- A folding grip on each side of a 33.6 kg inverter, for the two people who carry it upright.
- It turns on two 3 mm pins, one above the other on a vertical line, 100 mm apart and 9.5 mm from the case's side.
- Each pin crosses a slot 9.6 mm wide in a round post, 16 mm across. The slot's floor lies 4.8 mm behind the pin, toward the case.
- It swings about 95°, from flat along the case to straight out. The post stops it at both ends.
- Load: half the weight, 165 N, upward along the grip and shared by both posts.
- A gloved hand must fit behind the grip when it is out. Nothing may then stand more than 51 mm from the case.
- It stays outdoors for years, and hands rub it.
- Two a unit, so 120,000 a year.

This is one rod bent twice into a U, with its legs 130 mm apart. A 9 mm rod fits the 9.6 slots with 0.3 a side.

The grip's middle is 28 from the pins. Swung out, it leaves 9.5 + 28 − 4.5 = 33 mm for fingers behind it and 121 between the legs, 110 of it straight. It stands 42 from the case, within the 51 allowed.

A large hand is some 95 across the knuckles and about 105 in a work glove. Legs 100 apart, like the brief's pins, would leave 91 and miss that by 14. The pins must therefore go to 130 apart too: the case's designer is asked to move the upper posts and their holes up by 30. This grip doesn't fit the posts until they are moved.

Each leg takes 82.5 N. The weakest section is at the pin's hole, 3.2 mm through the rod, which leaves a modulus of about 33 mm³. Even if the leg were held stiff there, that is 82.5 × 28 / 33 = 70 N/mm², against some 200 at yield.

The legs run 4 mm past the pins, and their ends are chamfered by 3.5. That keeps every corner within 4.53 of the pin, and the slot's floor is at 4.8. The hole has 0.1 a side of play on the pin, which leaves 0.17. A square end would reach 6.0 and jam. With a chamfer of 2.5 the corners would reach 4.74, or 4.84 with the play, and could rub on the floor. One of 3 would leave 0.09, too little for the tolerances of slot and hole.

Stainless 304 needs no coat that hands could wear off. The holes are drilled after bending, so that they line up.

The model, in CadQuery:

```python
"""Handle bail. It turns about z, and its grip lies toward +y."""

import cadquery as cq

HANDLE_SPAN = 130  # leaves 121 between the legs for a gloved hand
PIVOT_D = 3
PIVOT_PLAY = 0.2
BAIL_D = 9
BAIL_REACH = 28
BAIL_R = 10
BAIL_TAIL, BAIL_CHAMFER = 4, 3.5  # the corners clear the slot's floor

tail, half = -BAIL_TAIL, HANDLE_SPAN / 2
path = (
    cq.Workplane("YZ")
    .moveTo(tail, half)
    .lineTo(BAIL_REACH - BAIL_R, half)
    .tangentArcPoint((BAIL_REACH, half - BAIL_R), relative=False)
    .lineTo(BAIL_REACH, BAIL_R - half)
    .tangentArcPoint((BAIL_REACH - BAIL_R, -half), relative=False)
    .lineTo(tail, -half)
)
pivot = cq.Workplane("XY").circle((PIVOT_D + PIVOT_PLAY) / 2).extrude(HANDLE_SPAN, both=True)
bail = (
    cq.Workplane("XZ", origin=(0, tail, half))
    .circle(BAIL_D / 2)
    .sweep(path)
    .faces("<Y")
    .edges()
    .chamfer(BAIL_CHAMFER)
    .cut(pivot)
)

result = bail
```
